Job: hold the eccentric shaft of a small oil pump and join motor, manifold and base plate. Origin where shaft axis (z, up) and plunger axis (x) cross, in mm.

- Bearings: 6004 (42 x 12) at z = 8 to 20; 608 (22 x 7) at z = -14 to -7. The 6004 sets the shaft's height.
- Between them a roller sweeps a circle of 37, at z = -4.5 to 4.5.
- Plunger head: 14 diameter, its face moving from x = 13.5 to 18.5.
- Manifold: seats at x = 34, four M4 at y = ±10.5, z = ±21. A gland of 20 x 6 is centred half in each piece.
- Motor flange: seats at z = 27, pilot 47.9 reaching down to z = 20.2.
- Base plate: at z = -27. Flange and plate each use four M5 at x, y = ±23.

The plunger pushes back with 560 N at 350 rpm. The place is dry. 60 a year.

Bearing line, plunger line and manifold face must stay true to each other under 560 N, so they belong in one block. I mill it from 6061-T6, 64 x 60 x 54.

All shaft bores step down from the top: 48, 42, 39 and 22. One clamping cuts them, so both bearings share an axis. Their seats are 0.008 under size for a light press fit, with 0.5 lead-ins. At least 9 mm of wall stands outside the larger bearing. The small bearing has 0.5 mm of air beneath it, so only the large one sets the shaft's height. For that its shoulder must be wide enough, so the 39 bore has no lead-in: one of 0.5 would leave 1 mm, and the bearing's own rounded corner takes 0.6 to 1.0 of it. The shoulder is 1.5 wide, and at least 0.5 of it bears.

The 39 mm crank room clears the roller's sweep by 1 mm. The plunger head runs in a 14.5 way. That way dips 0.25 below the room's floor, so it is drilled on to x = 12.5, 1 mm past the head's innermost position. A recess 3 deep in the face centres the gland.

The part in CadQuery (millimetres):

```python
"""Pump case."""

import cadquery as cq

PITCH = {4: 0.7, 5: 0.8}
DRILL_POINT = 0.3  # of the diameter, at 118 degrees
CASE_HALF, CASE_BACK, CASE_FACE, CASE_H = 30, -30, 34, 27
CASE_SCREW = 23
THROW = 2.5
TAPPET_D = 14
MAIN_OUTSIDE, MAIN_WIDTH, MAIN_Z = 42, 12, 8
ROLLER_OUTSIDE = 32
TAIL_OUTSIDE, TAIL_WIDTH, TAIL_Z = 22, 7, -14
TAPPET_X = ROLLER_OUTSIDE / 2 - THROW
PILOT_D = 48
ROOM_D = 39  # the crank room, whose rim is the main bearing's shoulder
GLAND_D = 20
GLAND_T = 6
BLOCK_SCREW_Y = 10.5
BLOCK_SCREW_Z = 21


def tapped(places, size, length, depth=None):
    """Tools for tapped holes that run along the normal of the workplane."""
    pitch = PITCH[size]
    depth = depth or round(length + 3 * pitch, 1)
    d = round((size - pitch) * 20) / 20
    tool = (
        cq.Workplane("XZ")
        .polyline([
            (0, 0),
            (size / 2, 0),
            (size / 2, length),
            (d / 2, length),
            (d / 2, depth),
            (0, depth + DRILL_POINT * d),
        ])
        .close()
        .revolve(360, (0, 0), (0, 1))
        .val()
    )
    return places.eachpoint(lambda loc: tool.moved(loc), True)


MAIN_TOP = MAIN_Z + MAIN_WIDTH
CASE_BORES = [
    (PILOT_D, MAIN_TOP),
    (MAIN_OUTSIDE - 0.008, MAIN_Z),
    (ROOM_D, TAIL_Z + TAIL_WIDTH),
    (TAIL_OUTSIDE - 0.008, TAIL_Z - 0.5),
]  # diameter and floor, from the top
THROUGH_D = 16
TAPPET_WAY_END = TAPPET_X - 1  # the tappet's way runs on through the crank room's floor, past the end of the stroke
LEAD_IN = 0.5

case = (
    cq.Workplane("XY", origin=((CASE_BACK + CASE_FACE) / 2, 0, 0))
    .box(CASE_FACE - CASE_BACK, 2 * CASE_HALF, 2 * CASE_H)
    .edges("|Z")
    .fillet(3)
)

# the stepped bore, from the top
top = CASE_H
profile = [(0, top)]
for d, floor in CASE_BORES:
    if d == ROOM_D:  # a lead-in here would cut the shoulder from 1.5 to 1
        profile.append((d / 2, top))
    else:
        profile += [(d / 2 + LEAD_IN, top), (d / 2, top - LEAD_IN)]
    profile.append((d / 2, floor))
    top = floor
profile += [(THROUGH_D / 2, top), (THROUGH_D / 2, -CASE_H), (0, -CASE_H)]
case = case.cut(cq.Workplane("XZ").polyline(profile).close().revolve(360, (0, 0), (0, 1)))

# the gland's seat and the tappet's way
case = (
    case.faces(">X")
    .workplane(origin=(CASE_FACE, 0, 0))
    .cboreHole(TAPPET_D + 0.5, GLAND_D + 0.05, GLAND_T / 2, depth=CASE_FACE - TAPPET_WAY_END)
)

# screw holes in the top, the foot and the face
top_plane = cq.Plane((0, 0, CASE_H), (1, 0, 0), (0, 0, -1))
foot_plane = cq.Plane((0, 0, -CASE_H), (1, 0, 0), (0, 0, 1))
face_plane = cq.Plane((CASE_FACE, 0, 0), (0, 1, 0), (-1, 0, 0))
for plane in (top_plane, foot_plane):
    case = case.cut(tapped(cq.Workplane(plane).rarray(2 * CASE_SCREW, 2 * CASE_SCREW, 2, 2), 5, 10))
case = case.cut(
    tapped(cq.Workplane(face_plane).rarray(2 * BLOCK_SCREW_Y, 2 * BLOCK_SCREW_Z, 2, 2), 4, 8.2, depth=9.6)
)

result = case
```
